In the waist of a small indoor robot, two motors lean and turn the torso through bevel gears. You design the gear between motor pinion and torso gear; we need 120 a year. Distances run outward along its axis from the waist centre.

- Pinion: 8 teeth, module 2.1, face 8 mm, slanted right-hand by 0.25 pitch, teeth 0.15 mm thicker than standard. Its axis crosses ours squarely at 11 mm. Ours turns at 8/15 of its speed.
- Torso gear: 34 teeth, module 1.5, face 5.5 mm, slanted right-hand by 0.45 pitch, teeth 0.125 mm thinner than standard. Its axis crosses squarely at 0. Ours makes 34 turns to its 26.
- Tooth form of both: 25 degrees, addendum 0.8, dedendum 1 module.
- Axle: 6 mm, with two 6 × 13 × 5 ball bearings, whose outer end faces lie at 17 and 29 mm.
- A fixed wall stands at 29.5 mm.

The pinion stalls at 1.0 N m.

The ratios fix 15 teeth toward the pinion and 26 toward the torso gear. I put both rings in one piece, so that the torque crosses no joint. At stall the inner ring carries 1.0 / 0.0065 = 153 N and the outer one 1.88 / 0.0178 = 105 N. The outer roots then bear about 105 / (5.5 × 1.37 × 0.4) = 35 MPa, and the inner ones about as much. PLA takes 45 along its layers, but only about 25 across them. The inner teeth rise at 62° from the layers, and at stall pull across them with about 35 × sin² 62° = 27 MPa, which is too much. The motors' torque must therefore be limited to 0.7 N m, which leaves 19 MPa. With that limit the gear can be printed, and 120 a year would not repay a mould.

The inner teeth are 0.45 mm thinner than standard, to make room for the pinion's thick ones and for backlash. I leave 0.3 and 0.25 mm of backlash in the two meshes.

Each face has a bearing seat, reamed to 12.96 mm. Between them stays a 2 mm wall, bored to 11 mm: its 1 mm ledge takes the thrust of the slanted bevel teeth. The flat back ends at 29 mm, 0.5 from the wall, and is the face on which the gear is printed.

The model, in FreeCAD:

```python
"""Side gear. Two rings of teeth, and a bearing in each face; the origin is the waist centre."""

from math import acos, atan2, cos, degrees, hypot, pi, radians, sin, tan
import FreeCAD as App
import Part
from FreeCAD import Vector

LEAD = 0.4  # lead-in chamfer
B686 = (6, 13, 5)
THRUST_LIP = 2
PRESS = 0.04
INNER_BACKLASH, OUTER_BACKLASH = 0.3, 0.25  # of a bevel pair, printed in layers of 0.1 and run in as a set; moving the gear 0.2 toward the waist centre takes up 0.16 and 0.11 of it
BEVEL_FORM = (25, 0.8, 1)
PINION_TEETH, INNER_TEETH, INNER_MODULE, INNER_W, INNER_SLANT = 8, 15, 2.1, 8, 0.25  # slant in pitches
PINION_SHIFT = 0.3  # before half the backlash comes off each, the pinion's teeth are this much thicker and its mate's thinner, so that both are about equally strong
OUTER_TEETH, TOP_TEETH, OUTER_MODULE, OUTER_W, OUTER_SLANT = 26, 34, 1.5, 5.5, 0.45
PINION_X = 11
SIDE_GEAR_FACE, SIDE_GEAR_BACK = 17, 29
WAYS = {"X": Vector(1, 0, 0), "Y": Vector(0, 1, 0), "Z": Vector(0, 0, 1)}


def polar(radius, angle, centre=(0, 0)):
    return centre[0] + radius * cos(radians(angle)), centre[1] + radius * sin(radians(angle))


def turned(*profile):
    """Revolves a profile of (radius, z) about Z."""
    points = [Vector(r, 0, z) for r, z in profile]
    return Part.Face(Part.makePolygon(points + points[:1])).revolve(Vector(0, 0, 0), WAYS["Z"], 360)


def half_tooth(module, pitch_radius, radius, pressure, thinning):
    """Half the angle of an involute tooth at that radius, in degrees."""
    involute = lambda angle: tan(angle) - angle
    base = pitch_radius * cos(radians(pressure))
    return degrees((pi * module / 2 - thinning) / (2 * pitch_radius) + involute(radians(pressure)) - involute(acos(min(base / radius, 1))))


def root_cone(module, teeth, mate, width, apex=0):
    """(radius, z) of a bevel gear's root cone, a little past the small and the big end of its teeth."""
    cone, length = atan2(teeth, mate), module * hypot(teeth, mate) / 2
    r, z = module * (teeth / 2 - BEVEL_FORM[2] * cos(cone)), module * (mate / 2 + BEVEL_FORM[2] * sin(cone))
    return [(r * f, apex + z * f) for f in (1 - (width + 0.2) / length, 1 + 0.2 / length)]


def bevel_teeth(module, teeth, mate, width, slant, backlash, apex=0, phase=0, shift=0):
    """Slanted teeth round Z for a gear that lies above its apex and meets its mate at a right angle. Their flanks are straight under the working depth."""
    cone, length, (pressure, addendum, dedendum) = atan2(teeth, mate), module * hypot(teeth, mate) / 2, BEVEL_FORM
    virtual = module * teeth / 2 / cos(cone)
    radii = [virtual + h * module for h in (-dedendum - 0.2, -0.55, 0.1, addendum)]
    sections = []
    for f, twist in ((1, 0), (1 - width / length, 360 * slant / teeth)):
        turn = App.Rotation(WAYS["Z"], twist)

        def flank(side):
            flat = [polar(r, side * half_tooth(module, virtual, r, pressure, backlash / 2 - shift)) for r in radii]
            flat[0] = (flat[0][0], side * max(abs(flat[0][1]), abs(flat[1][1])))
            return [turn.multVec(Vector(module * teeth / 2 + (h - virtual) * cos(cone), t, module * mate / 2 - (h - virtual) * sin(cone)) * f) for h, t in flat]

        a, b = flank(-1), flank(1)
        sections.append(Part.Wire([
            Part.makeLine(a[0], a[1]),
            Part.Arc(a[1], a[2], a[3]).toShape(),
            Part.makeLine(a[3], b[3]),
            Part.Arc(b[3], b[2], b[1]).toShape(),
            Part.makeLine(b[1], b[0]),
            Part.makeLine(b[0], a[0]),
        ]))
    tooth = Part.makeLoft(sections, True, True)
    tooth.translate(Vector(0, 0, apex))
    return [tooth.rotated(Vector(0, 0, 0), WAYS["Z"], phase + 360 * i / teeth) for i in range(teeth)]


inner = root_cone(INNER_MODULE, INNER_TEETH, PINION_TEETH, INNER_W, PINION_X)
outer = root_cone(OUTER_MODULE, OUTER_TEETH, TOP_TEETH, OUTER_W)
seat = (B686[1] - PRESS) / 2
bore = (B686[1] - THRUST_LIP) / 2
gear = turned(
    (seat + LEAD, inner[0][1]), *inner, *outer, (outer[1][0], SIDE_GEAR_BACK),
    # a seat as deep as the bearing is wide, and the bore through its shoulder
    (seat + LEAD, SIDE_GEAR_BACK),
    (seat, SIDE_GEAR_BACK - LEAD),
    (seat, SIDE_GEAR_BACK - B686[2]),
    (bore, SIDE_GEAR_BACK - B686[2]),
    # the seat in the toothed face
    (bore, SIDE_GEAR_FACE + B686[2]),
    (seat, SIDE_GEAR_FACE + B686[2]),
    (seat, inner[0][1] + LEAD),
)
gear = gear.multiFuse(bevel_teeth(INNER_MODULE, INNER_TEETH, PINION_TEETH, INNER_W, INNER_SLANT, INNER_BACKLASH, PINION_X, shift=-PINION_SHIFT))
gear = gear.multiFuse(bevel_teeth(OUTER_MODULE, OUTER_TEETH, TOP_TEETH, OUTER_W, OUTER_SLANT, OUTER_BACKLASH, phase=180 / OUTER_TEETH))

result = gear.removeSplitter()
Part.show(result)
```
